Between a controller chip and its aluminium heat sink we need something that carries heat and takes up small errors in flatness. The chip's top is flat, 13 x 13 mm. The sink's underside is flat and larger on every side. Two springs press the sink down with 10 N in all, centred on the chip, and the sink is free to float, so your piece sets the gap. The chip makes 4.4 W at most. Even if all of it went through here, I'd like no more than 5 °C lost across the piece. It has to stay on the sink while that is turned over and set on the chip, and the sink must come off again for repair. Expect 10,000 a year.

Grease would carry heat better, but it smears when the sink is handled and has to be renewed after a repair. A self-adhesive pad of filled silicone, 3 W/mK, stays on the sink and lifts off the chip.

It covers the chip's full 13 x 13 mm, since any area left out costs heat flow and any beyond it does nothing. The thickness is a stock 0.5 mm. The springs give 10 / 169 = 0.06 MPa, which should squeeze it to about 0.4 mm; that is to be tested on the chosen grade. The loss is then 4.4 x 0.0004 / (3 x 0.000169) = 3.5 °C. A 1 mm pad would lose more than 5 °C.

It is cut from sheet with a steel-rule die, with 1 mm corner radii that resist peeling.

The part in FreeCAD (millimetres):

```python
"""Thermal pad."""

import FreeCAD as App
import Part
from FreeCAD import Vector

CHIP_W = 13
PAD_T = 0.5
PAD_R = 1

pad = Part.makeBox(CHIP_W, CHIP_W, PAD_T, Vector(-CHIP_W / 2, -CHIP_W / 2, 0))
corners = [
    e for e in pad.Edges
    if abs(e.Vertexes[0].Z - e.Vertexes[1].Z) > PAD_T / 2
]
result = pad.makeFillet(PAD_R, corners)

Part.show(result)
```
